Needed: the moving member of a ball slide, which carries a support ledge and 150 N. It travels 390 mm and can be taken off forwards. Datum, slide shut: x from the fixed member's back, y rearward from the front end, z from mid-height.

Neighbours:
- 5 mm balls at x = 7, z = ±14.96, with 0.02 mm play.
- The ledge lies flat on the face at x = 14, with M4 screws at y = 35, 205, 259, 313 and 345.
- A release lever sits on the web's inner face, x = 12.8, with 6 mm studs at y = 131 and 143. Nothing may stand out under the ledge.
- A buffer's front face, at y = 1.2 and x = 5.2 to 8.5, takes 300 N when the slide is pushed shut.
- A soft nose with a 7 mm neck at y = 389.8 to 391, up to x = 9.8, must be gripped to hold the slide shut.
- On removal, the rear end passes a lug 6 mm wide and 9.8 high in x, and a stop up to x = 6.7.

Yearly number: 50,000.

Ledge, balls, lever and two end functions all meet in one strip. I roll it from 1.2 mm S355 and zinc plate it. The web's outer face lies at x = 14, and the legs fold back into grooves of 2.52 mm radius for the balls.

The lever's holes are 6.1 mm and countersunk, so its studs can finish flush under the ledge. Five 4.5 mm holes take the ledge screws.

Two tabs are bent from the web. The rear one ends at x = 7.4, 0.7 mm above the stop. Its notch, 7 mm wide and 2.8 deep, grips the nose's neck over 2.4 mm, and lets the lug through with 0.5 mm each side and 0.4 above.

The front tab, 18 mm wide, pushes the buffer. It is the weak place: 300 N at x = 8.5 acts 4.9 mm from the middle of the web and gives about 340 MPa, close to the yield of 355. Contact lower down would exceed it, so it needs a test.

CAD program (CadQuery, mm):

```python
"""Inner member."""

from math import cos, pi, radians, sin, sqrt
import cadquery as cq

HEIGHT = 45
WIDTH = 14
INNER_TRAVEL = 175
M4_HOLE = 4.5
LEDGE_SCREWS = (35, 205, 259, 313, 345)
OUTER_T = 1.2
OUTER_BALL, INNER_BALL = 4, 5
PLAY = 0.02  # between a ball and each raceway; balls of graded sizes set it for each batch of members
SEAT_R, RACE_R = OUTER_BALL / 2 + PLAY, INNER_BALL / 2 + PLAY
OUTER_ROWS, OUTER_ROW_Z = (OUTER_T + SEAT_R, WIDTH - OUTER_T - SEAT_R), HEIGHT / 2 - OUTER_T - SEAT_R
MIDDLE_T = 1.2
LIP = 1.25
INNER_T, INNER_R, INNER_REAR, INNER_WRAP = 1.2, 1.8, 396, 27
INNER_X, INNER_TAB_Y, FRONT_TAB_TIP, REAR_TAB_TIP = WIDTH - INNER_T / 2, 391, 5, 7.4
INNER_HOLES, INNER_SLOT, INNER_SLOT_Y = (*LEDGE_SCREWS, 62, 365), (9, M4_HOLE), 49
FORK_W, FORK_DEPTH = 7, 2.8  # the rear tab's notch, which grips the bumper's nose and passes the buffer's lug
INNER_TABS = [(0, -1, 18, INNER_X - FRONT_TAB_TIP, 1.5), (INNER_TAB_Y, 1, 16, INNER_X - REAR_TAB_TIP, 1.5)]
STUD_HOLE = 6.1
LUG_REAR = 14
LEVER_CATCH = LUG_REAR + INNER_TRAVEL
LEVER_FRONT = LEVER_CATCH - 64
LEVER_ROOT = LEVER_CATCH - 40
LEVER_STUDS, SINK = (LEVER_FRONT + 6, LEVER_ROOT - 6), 0.8  # their heads lie flush under the ledge
SHEET = 1.5


def polar(centre, length, angle):
    return centre[0] + length * cos(radians(angle)), centre[1] + length * sin(radians(angle))


SEAT = SEAT_R + MIDDLE_T / 2
CREST_R = RACE_R + MIDDLE_T / 2
GROOVE_R = RACE_R + INNER_T / 2
RACE = (WIDTH / 2, OUTER_ROW_Z - sqrt((SEAT + CREST_R) ** 2 - (WIDTH / 2 - OUTER_ROWS[0]) ** 2))
INNER_SHOULDER = polar(RACE, GROOVE_R + INNER_R, INNER_WRAP - 90)
INNER_BEND = (INNER_X - INNER_R, INNER_SHOULDER[1])
BEND_IN, BEND_OUT = INNER_R - INNER_T / 2, INNER_R + INNER_T / 2  # radii of the sheet's two faces
RACE_BACK = RACE_R + INNER_T


def tab_blank(tab, t):
    """The root's y and the flat length of a tab, whose inside radius is t."""
    face, way, _, height, _ = tab
    return face - 2 * t * way, height + (pi / 2 - 1) * 1.5 * t


def lance(body, tab, t):
    """Frees a tab in the web and bends it inward."""
    face, way, width, height, radius = tab
    root, length = tab_blank(tab, t)
    length += t
    window = cq.Workplane(origin=(INNER_X, root + way * length / 2, 0)).box(t, length, width + 2 * t)
    bend, tip = (INNER_X - 1.5 * t, root), INNER_X - height
    tongue = (
        cq.Workplane("XY")
        .moveTo(bend[0] + 2 * t, root)
        .threePointArc(polar(bend, 2 * t, 45 * way), (bend[0], face))
        .lineTo(tip, face)
        .lineTo(tip, face - way * t)
        .lineTo(bend[0], face - way * t)
        .threePointArc(polar(bend, t, 45 * way), (bend[0] + t, root))
        .close()
        .extrude(width / 2, both=True)
        .faces("<X").edges("|Y").fillet(radius)
    )
    return body.cut(window).union(tongue)


# Half of the section: up the outside of the web to the lip, and back along the inside
member = (
    cq.Workplane("XZ")
    .moveTo(WIDTH, 0)
    .lineTo(*polar(INNER_BEND, BEND_OUT, 0))
    .threePointArc(polar(INNER_BEND, BEND_OUT, 45), polar(INNER_BEND, BEND_OUT, 90))
    .lineTo(*polar(INNER_SHOULDER, BEND_OUT, 90))
    .threePointArc(polar(INNER_SHOULDER, BEND_OUT, 90 + INNER_WRAP / 2), polar(INNER_SHOULDER, BEND_OUT, 90 + INNER_WRAP))
    .threePointArc(polar(RACE, RACE_R, 270), polar(RACE, RACE_R, 270 - INNER_WRAP))
    .lineTo(*polar(polar(RACE, RACE_R, 270 - INNER_WRAP), LIP, 180 - INNER_WRAP))
    .lineTo(*polar(polar(RACE, RACE_BACK, 270 - INNER_WRAP), LIP, 180 - INNER_WRAP))
    .lineTo(*polar(RACE, RACE_BACK, 270 - INNER_WRAP))
    .threePointArc(polar(RACE, RACE_BACK, 270), polar(RACE, RACE_BACK, 270 + INNER_WRAP))
    .threePointArc(polar(INNER_SHOULDER, BEND_IN, 90 + INNER_WRAP / 2), polar(INNER_SHOULDER, BEND_IN, 90))
    .lineTo(*polar(INNER_BEND, BEND_IN, 90))
    .threePointArc(polar(INNER_BEND, BEND_IN, 45), polar(INNER_BEND, BEND_IN, 0))
    .lineTo(WIDTH - INNER_T, 0)
    .close()
    .extrude(-INNER_REAR)
    .mirror("XY", union=True)
)

# Holes, slot and countersunk stud holes along the middle of the web
member = (
    member.copyWorkplane(cq.Workplane("YZ", origin=(WIDTH, 0, 0)))
    .pushPoints([(y, 0) for y in INNER_HOLES])
    .hole(M4_HOLE)
    .pushPoints([(INNER_SLOT_Y, 0)])
    .slot2D(*INNER_SLOT, 90)
    .cutBlind(-SHEET)
    .pushPoints([(y, 0) for y in LEVER_STUDS])
    .cskHole(STUD_HOLE, STUD_HOLE + 2 * SINK, 90)
)

for tab in INNER_TABS:
    member = lance(member, tab, INNER_T)

fork = (
    cq.Workplane(origin=(REAR_TAB_TIP, INNER_TAB_Y - INNER_T / 2, 0))
    .box(2 * FORK_DEPTH, INNER_T, FORK_W)
    .edges("|Y")
    .fillet(INNER_T / 2)
)

result = member.cut(fork)
```
